A robot's motors sit under a sheet cover that slides off forward. This part closes its front and raised top. Datum: centre of the robot's mounting face, x across, y rearward, z up, mm.
- Joins a tub of 1.52 sheet, 434 wide outside, with shoulders at z −38, floor at z −302 and R16 long edges. The shoulders end at x ±157, where the top rises to z 0. The tub's front edge lies at y −505 and follows R75 at the bottom.
- Rear edge of the top meets foam at y −164.4, down to z −44.
- A fixed nose, x ±50, and leads as far forward as y −405 must pass when the cover slides.
- A lead plate above is held by fourteen M4: x ±125, y −428, −262; x ±63, y −394, −322, −250, −178; x ±36, y −435.
- An M5 earth point at the rear, x 80, z −20.
- Indoors, IP54; 100 needed yearly.

Front, top and rear lip follow one another along a single strip, so one laser-cut blank of 1.52 mm DC01 makes all three. It needs two bends and a rolled chin, and the only seam is the one to the tub. The sheet matches the tub's, which suits welding and one powder coat.

The blank is 0.2 mm smaller than the tub's inside all round, as a weld gap. The chin curls 78° and stops where it reaches the floor. Its lower corners are trimmed to follow the tub's R16 edges.

The slot is 108 mm wide, 4 mm clear of the nose on each side, and runs from y −425 out through the rear lip. Without that open end the cover could not slide forward past the leads. It splits the lip in two, and each half still presses on the foam down to z −44.

The fourteen 5.4 mm holes take clinch nuts, since 1.52 mm of sheet is too thin for an M4 thread. Edges that a hand meets are broken by 0.3 mm.

CAD program (FreeCAD, mm):

```python
"""Cover front."""

import math

import FreeCAD as App
import Part
from FreeCAD import Vector

CLINCH_HOLE = {3: 4.2, 4: 5.4, 5: 6.4}
EDGE_BREAK = 0.3  # on the cut edges of sheet that a hand meets
BODY_HALF, BODY_TOP, BODY_BOTTOM, BODY_R = 217, -38, -302, 16
FLANGE_FRONT = -160
SHEET, SHEET_R = 1.52, 1.52  # 16 gauge
TAPE_GAP = 4.4
COVER_FRONT = -505
CHIN_R = 75
CROWN_HALF = 157
CROWN_REAR = FLANGE_FRONT - TAPE_GAP
WELD_GAP = 0.2
CROWN_LIP = -44
SLOT_HALF = 54
SLOT_FRONT = -425
EDGE_SCREWS = [(x, y) for x in (-125, 125) for y in (-428, -262)]
SLOT_SCREWS = [(x, y) for x in (-63, 63) for y in range(-394, -177, 72)] + [(x, -435) for x in (-36, 36)]
TOP_SCREWS = EDGE_SCREWS + SLOT_SCREWS
CROWN_STUD = (80, -20)


def polar(radius, angle, about=(0, 0)):
    return (about[0] + radius * math.cos(math.radians(angle)), about[1] + radius * math.sin(math.radians(angle)))


def outline(corners):
    """A face from corners (x, y) or (x, y, radius)."""
    runs = []
    for before, corner, after in zip(corners[-1:] + corners[:-1], corners, corners[1:] + corners[:1]):
        at = Vector(corner[0], corner[1], 0)
        if len(corner) == 2:
            runs.append([at])
            continue
        a = (Vector(before[0], before[1], 0) - at).normalize()
        b = (Vector(after[0], after[1], 0) - at).normalize()
        half = a.getAngle(b) / 2
        leg, sag = corner[2] / math.tan(half), corner[2] / math.sin(half) - corner[2]
        runs.append([at + a * leg, at + (a + b).normalize() * sag, at + b * leg])
    edges = []
    for run, following in zip(runs, runs[1:] + runs[:1]):
        if len(run) == 3:
            edges.append(Part.Arc(*run).toShape())
        edges.append(Part.makeLine(run[-1], following[0]))
    return Part.Face(Part.Wire(edges))


def cut_edges(sheet, thickness):
    """Where the narrow cut faces of a sheet meet its two sides."""
    rims = [edge for face in sheet.Faces if 2 * face.Area < thickness * face.OuterWire.Length for edge in face.Edges]
    return [edge for edge in rims if sum(edge.isSame(other) for other in rims) == 1]


def twisted_cut(radius, stations, beyond):
    """Trims a bent sheet square to its faces: at each (angle, distance) about the chin's axis, all from there to beyond."""
    rims = []
    for angle, at in stations:
        section = [(-3, at), (2, at), (2, beyond), (-3, beyond), (-3, at)]
        rims.append(Part.makePolygon([Vector(x, *polar(radius + r, angle, CHIN_AXIS)) for r, x in section]))
    return Part.makeLoft(rims, True, True)


CHIN_AXIS = (COVER_FRONT + CHIN_R, BODY_BOTTOM + CHIN_R)  # y, z
CORNER_AXIS = (BODY_HALF - BODY_R, BODY_BOTTOM + BODY_R)  # x, z
CORNER_STEPS = (0, 15, 30, 45, 60, 75, 90)  # round a lower corner, from the bottom to the side


def chin_angle(height):
    """How far the front has curled under where it passes that height."""
    return math.degrees(math.asin((CHIN_AXIS[1] - height) / CHIN_R))


def front_edge(angle):
    """Curl and half width of the front where it meets a lower corner."""
    z, x = polar(BODY_R - SHEET - WELD_GAP, angle)
    return chin_angle(CORNER_AXIS[1] - z), CORNER_AXIS[0] + x


def mirrored(corners):
    return [(-corner[0], *corner[1:]) for corner in corners[::-1]]


def skin(depth, radius):
    """One side of the bent sheet, from the crown's lip to under the chin."""
    rear, top, nose = CROWN_REAR - depth, -depth, COVER_FRONT + depth
    sag = radius * (1 - math.sqrt(0.5))
    points = [
        (rear, CROWN_LIP),
        (rear, top - radius), (rear - sag, top - sag), (rear - radius, top),
        (nose + radius, top), (nose + sag, top - sag), (nose, top - radius),
        chin(CHIN_R - depth, 0), chin(CHIN_R - depth, curl / 2), chin(CHIN_R - depth, curl),
    ]
    p = [Vector(-BODY_HALF, y, z) for y, z in points]
    edges = []
    for i in (0, 3, 6):
        edges.append(Part.makeLine(p[i], p[i + 1]))
        edges.append(Part.Arc(p[i + 1], p[i + 2], p[i + 3]).toShape())
    return edges, p[0], p[-1]


inset, bend, curl = SHEET + WELD_GAP, SHEET + SHEET_R, front_edge(0)[0]
chin = lambda radius, angle: polar(radius, 180 + angle, CHIN_AXIS)
side = [
    (CROWN_HALF - inset, 1),
    (CROWN_HALF - inset, BODY_TOP - inset, SHEET_R + inset),
    (BODY_HALF - inset, BODY_TOP - inset, BODY_R - inset),
    (BODY_HALF - inset, BODY_BOTTOM),
]

outer, outer_lip, outer_end = skin(0, bend)
inner, inner_lip, inner_end = skin(SHEET, SHEET_R)
chin_end = Part.makeLine(outer_end, inner_end)
lip_end = Part.makeLine(inner_lip, outer_lip)
profile = Part.Face(Part.Wire(outer + [chin_end] + inner[::-1] + [lip_end]))
front = profile.extrude(Vector(2 * BODY_HALF, 0, 0))

shape = outline(side + mirrored(side)).rotated(Vector(0, 0, 0), Vector(1, 0, 0), 90)
front = front.common(shape.extrude(Vector(0, COVER_FRONT - 1, 0)))
for x in (CROWN_HALF - inset, inset - CROWN_HALF - BODY_HALF):
    corner = Vector(x, CROWN_REAR - bend, BODY_TOP - BODY_R / 2)
    front = front.cut(Part.makeBox(BODY_HALF, 2 * bend, BODY_R, corner))

# slot for the leads
slot = outline([
    (-SLOT_HALF, FLANGE_FRONT),
    (-SLOT_HALF, SLOT_FRONT, BODY_R),
    (SLOT_HALF, SLOT_FRONT, BODY_R),
    (SLOT_HALF, FLANGE_FRONT),
])
front = front.cut(slot.extrude(Vector(0, 0, CROWN_LIP))).removeSplitter()
front = front.makeChamfer(EDGE_BREAK, cut_edges(front, SHEET))

stations = [(180 + angle, half) for angle, half in map(front_edge, CORNER_STEPS)]
corner = twisted_cut(CHIN_R, stations, BODY_HALF + 1)
front = front.cut(corner)
front = front.cut(corner.mirror(Vector(0, 0, 0), Vector(1, 0, 0)))

# clinch nuts and earth stud
for x, y in TOP_SCREWS:
    front = front.cut(Part.makeCylinder(CLINCH_HOLE[4] / 2, 3 * SHEET, Vector(x, y, -2 * SHEET)))
x, z = CROWN_STUD
front = front.cut(Part.makeCylinder(5 / 2, 3 * SHEET, Vector(x, CROWN_REAR - 2 * SHEET, z), Vector(0, 1, 0)))

result = front
Part.show(result)
```
